A drum in a litter box rests on rollers but can wander along its level axis. This stand stops that, and it holds a sensor board. From the drum's end wall outward, the drum has a journal 60 mm across and 5 mm long, then a 76 mm flange; the drum is lowered in from above by hand. The deck to stand on is 122 mm below the axis, and an electronics cover begins 53 mm out from the end wall.
The board is 36 x 126 mm, faces the drum 14 mm from its end wall, and has holes 46 and 86 mm below the axis, 12 mm to either side. Its lead goes down through the deck 37 mm out. Allow for 50 N along the axis from a cat pushing in. We need 20,000 a year.

A 3 mm wall between the end wall and the flange does the locating: in a 5 mm groove it leaves 1 mm on each side. The slot in the wall has a radius of 30.4 mm, 0.4 mm more than the journal, so the rollers keep the weight. Its sides open at 38 degrees to about 79 mm at the top, which guides a drum lowered by hand.

The wall is the front of an ABS box 98 mm wide and 45 mm deep, open at the back and top. Its side cheeks slope down toward the rear and brace the wall. Fifty newtons at axis height make 50 x 122 = 6,100 N mm; over the four screws in the sole this is about 100 N on each front one.

Two bosses 10 mm long carry the board inside the box, where it reads the drum's magnets through the plastic. The part is injection moulded and draws along the axis; one slide forms the sole with its screw holes and lead slot.

The part in build123d (millimetres):

```python
"""Hub stand. The drum's axis is the x axis, with z up; the drum's end wall lies at x = -180, and outward is -x."""

import functools
import math
from build123d import *

def sin(angle):
    return math.sin(math.radians(angle))


def cos(angle):
    return math.cos(math.radians(angle))


def tan(angle):
    return math.tan(math.radians(angle))


WALL = 3
DRAFT = 1
RIB_DRAFT = 0.55
ROUND = WALL / 2
PILOT = {2.2: 1.7, 2.9: 2.3, 3.5: 2.8}  # for thread-forming screws
CLEAR = {2.2: 2.5, 2.9: 3.2, 3.5: 3.9, 3: 3.4, 4: 4.4}
BOSS = {2.2: 2.5, 2.9: 3.2, 3.5: 3.8}  # radius at the tip
LEAD_SLOT = 17
AXIS_Z = 362
DRUM_END = -180
HUB_R = 30
DECK = 240
STAND_X, STAND_W, STAND_FOOT, STAND_FLARE, STAND_HOLE = DRUM_END - 1, 98, -226, 38, -217
STAND_SCREWS = [(x, y) for x in (-197, -217) for y in (-33, 33)]
SENSOR_X = -194
SENSOR_HOLES = [(-12, -46), (12, -86)]


def outline(points):
    """A sketch through corners (x, y) or (x, y, radius)."""
    with BuildSketch() as sketch:
        with BuildLine():
            Polyline(*[p[:2] for p in points], close=True)
        make_face()
        for x, y, radius in (p for p in points if len(p) > 2 and p[2] > 0):
            fillet(sketch.vertices().sort_by_distance((x, y, 0))[0], radius)
    face = sketch.sketch.face()
    return face if face.normal_at().Z > 0 else -face


def oblong(x0, x1, y0, y1, radius=0):
    return outline([(x0, y0, radius), (x1, y0, radius), (x1, y1, radius), (x0, y1, radius)])


def prism(face, root, tip, draft=0.0, on=Plane.XY, mode=Mode.ADD):
    """The face extruded from root to tip, narrowing by the draft."""
    face = on.offset(root).from_local_coords(face if tip > root else -face)
    extrude(face, abs(tip - root), taper=draft, mode=mode)


def pad(x0, x1, y0, y1, root, tip, radius=0, draft=DRAFT, on=Plane.XY, mode=Mode.ADD):
    prism(oblong(min(x0, x1), max(x0, x1), min(y0, y1), max(y0, y1), radius), root, tip, draft, on, mode)


def turned(points, at=((0, 0),), on=Plane.XY, mode=Mode.ADD):
    """A profile (r, z) revolved about the plane's normal, at each of the places."""
    body = Solid.revolve(Plane.XZ.from_local_coords(points if isinstance(points, Face) else outline(points)), 360, Axis.Z)
    add([body.moved(on.location * Pos(x, y)) for x, y in at], mode=mode)


def pegs(at, radius, root, tip, draft=RIB_DRAFT, on=Plane.XY, mode=Mode.ADD):
    """Round pegs of that radius at the tip, wider toward the root."""
    turned([(0, root), (radius + abs(tip - root) * tan(draft), root), (radius, tip), (0, tip)], at, on, mode)


def pilots(at, screw, mouth, floor, on=Plane.XY):
    """Pilot holes with a lead-in."""
    r, way = PILOT[screw] / 2, math.copysign(0.4, floor - mouth)
    turned([(0, mouth), (r + 0.4, mouth), (r, mouth + way), (r, floor), (0, floor)], at, on, Mode.SUBTRACT)


def bosses(at, screw, root, tip, floor, on=Plane.XY):
    pegs(at, BOSS[screw], root, tip, on=on)
    pilots(at, screw, tip, floor, on)


def edges_at(part, level, axis=Axis.Z):
    """The edges that lie in one plane across the axis."""
    return ShapeList(e for e in part.edges() if all(abs((e @ t).dot(axis.direction) - level) < 0.001 for t in (0, 0.3, 0.7)))


@functools.cache
def stand_cut():
    """The stand's sole and the holes in its foot."""
    sole = DECK - AXIS_Z
    with BuildPart() as cut:
        pad(STAND_FOOT - 5, STAND_X + 5, -STAND_W, STAND_W, sole, sole - 60, draft=0)
        pegs(STAND_SCREWS, CLEAR[2.9] / 2, sole, sole + 3.6)
        pad(STAND_HOLE - 4, STAND_HOLE + 4, -LEAD_SLOT / 2, LEAD_SLOT / 2, sole, sole + 3.6, 2, RIB_DRAFT)
    return cut.part


sole, half, back, r = DECK - AXIS_Z, STAND_W / 2, STAND_X - WALL, HUB_R + 0.4
with BuildPart() as room:
    pad(2.4 - half, half - 2.4, sole + 2.8, 20, STAND_FOOT, back, 2.5, RIB_DRAFT, Plane.YZ)
    fillet(edges_at(room, back, Axis.X), ROUND)
with BuildPart() as stand:
    pad(-half, half, sole - 5, 1, STAND_X, STAND_FOOT, draft=RIB_DRAFT, on=Plane.YZ)
    add(room.part, mode=Mode.SUBTRACT)
    prism(outline([(back - 6, 5), (STAND_FOOT, sole + 14), (STAND_FOOT - 5, sole + 14), (STAND_FOOT - 5, 5)]), -STAND_W, STAND_W, on=Plane.XZ, mode=Mode.SUBTRACT)
    mouth = r / cos(STAND_FLARE) + 2 * tan(STAND_FLARE)
    prism(outline([(-mouth, 2), (0, -r / sin(STAND_FLARE), r), (mouth, 2)]), back, STAND_X, on=Plane.YZ, mode=Mode.SUBTRACT)  # the hub drops in here
    bosses(SENSOR_HOLES, 2.9, back, SENSOR_X, back, Plane.YZ)
    add(stand_cut(), mode=Mode.SUBTRACT)

result = stand.part
```
